The two large ball bearings that carry a robot's arm are preloaded by one ring, and that ring is your part. It sits on a 115.03 mm seat, between a bearing's inner ring and a shoulder of 126 diameter, which has two notches for a puller. The corner between seat and shoulder has a 0.4 fillet.

The distance to be filled is measured for each unit and lies between 1.8 and 2.2 mm. The arm's thrust of 5,194 N goes through the ring, and a tilting moment of 1,666 N m loads it unevenly. It does not turn against its neighbours. 20,000 a year.

Thickness and flatness are what count here, so the ring is blanked from C45 strip, chamfered at the bore, hardened, and ground on its faces to the thickness measured for its unit, 2 nominal.

The bore is 115.9. That leaves 0.43 round the seat, so the ring goes on freely, but nothing holds it central. With a sharp edge it would pass the 0.4 fillet only when set central: if it slipped aside by more than 0.03, it would ride up on the fillet and spoil the preload. So both edges of the bore have a chamfer of 0.5 x 45°, cut deep enough to be full size after grinding. It clears the fillet by 0.1 even where the bore touches the seat, and the ring can go on either way up.

The outside is 125, just within the shoulder, so the face is backed to its edge except at the two notches. The thrust alone gives 5,194 N / 1,540 mm² = 3.4 MPa on the flat between chamfer and outside, which leaves ample room for the uneven load from tilting.

The model, in CadQuery:

```python
"""Preload spacer."""

import cadquery as cq

MAIN_BORE = 115
SPACER_D, SPACER_BORE, SPACER_T = 125, MAIN_BORE + 0.9, 2  # ground to suit, 1.8 to 2.2 thick
outer_d = SPACER_D
bore = SPACER_BORE
thickness = SPACER_T
bore_edge = 0.5  # after grinding; clears the seat's 0.4 fillet even where the bore touches the seat

ring = (
    cq.Workplane("XY")
    .circle(outer_d / 2)
    .circle(bore / 2)
    .extrude(thickness)
    .edges(cq.selectors.RadiusNthSelector(0))
    .chamfer(bore_edge)  # both edges of the bore
)

result = ring
```
